We need the end member for the rectangular top of an outdoor table, 600 a year. The top is 20 mm thick and 695 mm wide; the side members are 60 mm wide, meet this one at 45°, and bring a 40 mm corner radius and a fully rounded outer edge up to the joint. Eleven grating strips end against its inner edge at 50 mm pitch about the middle, each with a tenon 15 mm wide, 8 mm thick and 16 mm long at mid-thickness, and each corner joint shares a lens-shaped key 6 mm thick, 49.7 mm long and 19.4 mm wide, centred 34 mm from the inner corner; someone lifting this end pulls with about 75 N, in rain and salt air.

The member has to continue the side members' outline and hold eleven tenons and two keys. I make it in teak, grain lengthwise, 60 mm wide so the mitres meet corner to corner. The router cuts the 45° ends and the 40 mm corners, then the 10 mm half-round from both faces, along the outer edge and round the corners.

The mortises are 15.3 x 8.3 mm and 17 mm deep. That leaves 0.3 mm of play for epoxy, 1 mm at the bottom, and cheeks nearly 6 mm thick. The cutter can't leave a square corner, so it runs out slightly in each one and the square tenon still enters.

The key slots are 6.3 mm wide and 10 mm deep on a 40 mm radius, the shape that a plunged disc cutter leaves. Behind the mortises 43 mm of solid wood takes the pull of the hand. Varnish goes on after gluing.

CAD program (FreeCAD, mm):

```python
"""Short frame."""

import math

import FreeCAD as App
import Part
from FreeCAD import Vector

TOP_T = 20
PLAY = 0.3  # in a joint that epoxy fills
PITCH, STRIP_W = 50, 25
LONG_STRIPS = 11
FRAME_W, CORNER_R = 60, 40
MORTISE_DEPTH = 17
RELIEF_R, RELIEF_IN = 2.1, 1.45  # the cutter runs out in each corner of a mortise
STRIP_TENON = (15, 8)  # width and thickness
SPLINE_T, SPLINE_R, SPLINE_DEPTH = 6, 40, 10  # lens-shaped key in each mitre
SPLINE_AT = 34
CROSS_SPAN = (LONG_STRIPS + 1) * PITCH - STRIP_W
TOP_W = CROSS_SPAN + 2 * FRAME_W


def mortise(tenon):
    """Fits a square tenon on all four sides."""
    width, thickness = (size + PLAY for size in tenon)
    x, z = width / 2 - RELIEF_IN, thickness / 2 - RELIEF_IN  # centre of a relief
    reach = math.sqrt(RELIEF_R**2 - RELIEF_IN**2)  # from there along the wall
    diagonal = RELIEF_R / math.sqrt(2)
    reliefs = []
    for sx, sz in [(1, 1), (-1, 1), (-1, -1), (1, -1)]:
        start = Vector(sx * width / 2, 0, sz * (z - reach))
        end = Vector(sx * (x - reach), 0, sz * thickness / 2)
        if sx != sz:
            start, end = end, start
        middle = Vector(sx * (x + diagonal), 0, sz * (z + diagonal))
        reliefs.append((start, middle, end))
    edges = []
    for i, (start, middle, end) in enumerate(reliefs):
        following = reliefs[(i + 1) % 4][0]
        edges.append(Part.Arc(start, middle, end).toShape())
        edges.append(Part.LineSegment(end, following).toShape())
    return Part.Face(Part.Wire(edges)).extrude(Vector(0, -MORTISE_DEPTH, 0))


def spline_center(length, end):
    """The centre of a spline's arc, which lies outside the frame member's mitre."""
    out = SPLINE_R - SPLINE_DEPTH
    return (
        end * (length / 2 - FRAME_W + (SPLINE_AT + out) / math.sqrt(2)),
        FRAME_W + (out - SPLINE_AT) / math.sqrt(2),
    )


def frame_outline(length):
    """One side of the top, with both its corners; the outer edge lies on y = 0."""
    r = TOP_T / 2
    x = length / 2 - CORNER_R

    # section through the rounded edge, as deep as the corner radius
    a, b = Vector(-x, r, r), Vector(-x, CORNER_R, r)
    c, d = Vector(-x, CORNER_R, -r), Vector(-x, r, -r)
    section = Part.Face(Part.Wire([
        Part.LineSegment(a, b).toShape(),
        Part.LineSegment(b, c).toShape(),
        Part.LineSegment(c, d).toShape(),
        Part.Arc(d, Vector(-x, 0, 0), a).toShape(),
    ]))
    edge = section.extrude(Vector(2 * x, 0, 0))

    # each mitre runs through the centre of its corner, so half the corner is left
    corner = section.translated(Vector(2 * x, 0, 0)).revolve(
        Vector(x, CORNER_R, 0), Vector(0, 0, 1), 45
    )
    other_corner = corner.mirror(Vector(0, 0, 0), Vector(1, 0, 0))

    # the rest, between the two mitres
    inner = Part.Face(Part.makePolygon([
        Vector(-x, CORNER_R, -r),
        Vector(x, CORNER_R, -r),
        Vector(length / 2 - FRAME_W, FRAME_W, -r),
        Vector(-length / 2 + FRAME_W, FRAME_W, -r),
        Vector(-x, CORNER_R, -r),
    ])).extrude(Vector(0, 0, TOP_T))

    return edge.multiFuse([corner, other_corner, inner]).removeSplitter()


length = TOP_W
strips = LONG_STRIPS

member = frame_outline(length)

for end in (-1, 1):
    x, y = spline_center(length, end)
    spline_t = SPLINE_T + PLAY
    member = member.cut(Part.makeCylinder(SPLINE_R, spline_t, Vector(x, y, -spline_t / 2)))

slot = mortise(STRIP_TENON)
for i in range(strips):
    member = member.cut(slot.translated(Vector((i - (strips - 1) / 2) * PITCH, FRAME_W, 0)))

result = member
Part.show(result)
```
